Behind a drone's battery sits a block with two jobs: it keeps the battery from sliding back, and it holds the button that makes the motors safe on the ground. The datum is the tray's top, with y measured forward from the block's rear face.

- Battery: 4 kg, rear face at y = 56. Its charge display starts 65 mm above the tray and must stay visible.
- A rough landing could push it back with up to 120 N.
- Two M4 × 8 screws come up through the 1.5 mm tray at x = ±32, y = 24.
- Button: 16 mm thread, 22 mm bezel, standing out 10 mm to the rear. Its body reaches 28 mm inside. It must be easy to press, but not by a passing strap or hose.
- Its lead leaves through a grommet in the tray at x = 26, y = 41, under the block.
- Rain and spray. 60 a year.

A stop, a housing and a guard in one piece, 60 times a year, is a job for printed PA12.

It is a hollow box with 2.5 mm walls, open below, 84 mm wide and 55.5 mm long. The battery thus meets a flat wall after half a millimetre. At 36 mm high it ends well below the display. The top slopes down to the rear and carries two raised rings.

Two 11 mm pillars inside hold heat-set M4 inserts, so the screws can be undone often. Each takes half the push, 60 N.

The button sits in a 16.2 mm hole in the rear wall, 14 mm above the tray. The open box leaves room for its body, its nut and the lead. Two ribs beside it stand out 12 mm, 2 mm further than the button. A strap or hose drawn across meets the ribs first, while a thumb still fits between them.

CAD program (CadQuery, mm):

```python
"""Battery stop. Holds the battery from behind, and guards the motor-cut button. Its origin is the middle of its rear edge."""

import cadquery as cq

STOP_W, STOP_Y0, STOP_Y1, STOP_H, STOP_SCREW = 84, -168, -112.5, 36, (32, -144)
STOP_RINGS = [(0, 12, 6), (22, 18, 12)]  # raised on its sloping top: x, outside and inside diameter
BUTTON_Z = 14
SIDES = (1, -1)

STOP_SCREWS = [(s * STOP_SCREW[0], STOP_SCREW[1] - STOP_Y0) for s in SIDES]

length, wall = STOP_Y1 - STOP_Y0, 2.5


def side(w):
    return (
        cq.Workplane("YZ", origin=(w - STOP_W / 2, 0, 0))
        .polyline([(w, -w), (length - w, -w), (length - w, STOP_H - w), (26, STOP_H - w), (w, 30 - w)])
        .close()
        .extrude(STOP_W - 2 * w)
        .edges(cq.selectors.NearestToPointSelector((0, 26, STOP_H - w)))
        .fillet(8)
        .edges(cq.selectors.NearestToPointSelector((0, w, 30 - w)))
        .fillet(3)
    )


part = side(0).faces("|X").edges("not <Z").chamfer(1.5).cut(side(wall))

screws = cq.Workplane("XY").pushPoints(STOP_SCREWS)
part = part.union(screws.circle(11 / 2).extrude(STOP_H - 3))
part = part.cut(screws.circle(5 / 2).extrude(10))

for s in SIDES:
    part = part.union(cq.Workplane("XY").box(3, 13, 24).translate((s * 14.5, -5.5, 12)))

slope = cq.Vector(0, 30 - STOP_H, 26)
for x, outside, inside in STOP_RINGS:
    middle = cq.Workplane(cq.Plane((x, 13, (30 + STOP_H) / 2), (1, 0, 0), slope))
    part = part.union(middle.workplane(offset=-1).circle(outside / 2).extrude(2.5))
    part = part.cut(middle.circle(inside / 2).extrude(2))

part = part.cut(cq.Workplane("XZ").center(0, BUTTON_Z).circle(16.2 / 2).extrude(-wall))

result = part
```
